This part receives the stud of a 600 A cable connector at the tip of an insulating epoxy cone, and it may sit at 15.2 kV with 125 kV impulses. Measure everything from its contact face.

The stud is 5/8-11 UNC and needs at least 29 mm of full thread. The cable lug is clamped on the face, with 81 N m on the plug. The cone's tip lies 1 mm behind the face and is 39.9 mm across; the cone widens to 52.1 mm over the next 81 mm. On the same axis an earthed insert ends 73.5 mm behind the face, and at least 20 mm of epoxy must remain before it.

The epoxy must hold the part against turning and pulling, at no more than 10 MPa of shear. No load current flows, because this is a dead end.

The thread sets the length. I want 30 mm of full thread, the tap needs 5.8 mm of lead beyond it, and the drilled hole with its point ends at 42.5 mm. At 48 mm long the end stays closed by 5.5 mm, and 25.5 mm of epoxy remain before the earthed insert.

It is turned from 6061-T6 aluminium bar. The face is 31.75 mm across, which leaves about 4 mm of epoxy round the flange just behind the cone's rounded tip.

Behind the flange the part narrows to a 24 mm waist, then swells to a 28 mm bulb, so the epoxy locks it against pull. A blunt straight knurl on the waist, 14.5 mm long, takes the torque: 81,000 / (π × 24 × 14.5 × 12) = 6.2 MPa. The waist still has 4 mm of metal outside the thread.

The buried end is a full dome of 14 mm radius and the shoulders are blended at 3 mm, since sharp edges would concentrate the electric field.

CAD program (FreeCAD, mm):

```python
"""Live insert."""

import math

import FreeCAD as App
import Part
from FreeCAD import Vector

STUD_D, STUD_PITCH, STUD_DRILL = 15.875, 25.4 / 11, 13.5
FACE_D = 31.75
EDGE_BREAK = 0.3
STUD_DEPTH, STUD_DRILL_DEPTH = 30, 40  # full thread and drilled hole
LIVE_L, FLANGE_L, WAIST_END, WAIST_D, BULB_D = 48, 8, 29, 24, 28
BULB_RAMP, BLEND_R = 30, 3
DRILL_POINT, TAP_LEAD = 140, 2.5  # degrees; pitches that a tap runs past the full thread


def point_length(drill):
    return drill / 2 / math.tan(math.radians(DRILL_POINT / 2))


def tapped_hole(d, pitch, depth, drill, drill_depth):
    """A blind thread along +z, with its chamfer, the tap's lead and the drill's point."""
    reach = depth + TAP_LEAD * pitch
    points = [(0, 0), (d / 2 + EDGE_BREAK, 0), (d / 2, EDGE_BREAK), (d / 2, reach), (drill / 2, reach),
              (drill / 2, drill_depth), (0, drill_depth + point_length(drill)), (0, 0)]
    profile = Part.Face(Part.makePolygon([Vector(x, 0, z) for x, z in points]))
    return profile.revolve(Vector(0, 0, 0), Vector(0, 0, 1), 360)


def fillet_polyline(points, radius):
    """Edges of an open polyline with its inner corners rounded."""
    edges = []
    start = points[0]
    for before, corner, after in zip(points, points[1:], points[2:]):
        u = (before - corner).normalize()
        v = (after - corner).normalize()
        half = u.getAngle(v) / 2
        setback = radius / math.tan(half)
        arc_start, arc_end = corner + u * setback, corner + v * setback
        arc_mid = corner + (u + v).normalize() * (radius / math.sin(half) - radius)
        edges.append(Part.LineSegment(start, arc_start).toShape())
        edges.append(Part.Arc(arc_start, arc_mid, arc_end).toShape())
        start = arc_end
    edges.append(Part.LineSegment(start, points[-1]).toShape())
    return edges


def live_section():
    """Flange, waist and domed bulb, blended to keep the electric field low."""
    face, waist, bulb = FACE_D / 2, WAIST_D / 2, BULB_D / 2
    bulb_start = WAIST_END + (bulb - waist) / math.tan(math.radians(BULB_RAMP))
    side = [Vector(face, 0, -EDGE_BREAK), Vector(face, 0, -FLANGE_L), Vector(waist, 0, waist - face - FLANGE_L),
            Vector(waist, 0, -WAIST_END), Vector(bulb, 0, -bulb_start), Vector(bulb, 0, bulb - LIVE_L)]
    tip = Vector(0, 0, -LIVE_L)
    dome_mid = Vector(bulb * math.sqrt(0.5), 0, bulb - LIVE_L - bulb * math.sqrt(0.5))
    dome = Part.Arc(side[-1], dome_mid, tip).toShape()
    top = Part.makePolygon([tip, Vector(0, 0, 0), Vector(face - EDGE_BREAK, 0, 0), side[0]])
    return Part.Face(Part.Wire(fillet_polyline(side, BLEND_R) + [dome] + top.Edges))


def live_blank():
    return live_section().revolve(Vector(0, 0, 0), Vector(0, 0, 1), 360)


hole = tapped_hole(STUD_D, STUD_PITCH, STUD_DEPTH, STUD_DRILL, STUD_DRILL_DEPTH)
hole.rotate(Vector(0, 0, 0), Vector(1, 0, 0), 180)

result = live_blank().cut(hole)
Part.show(result)
```
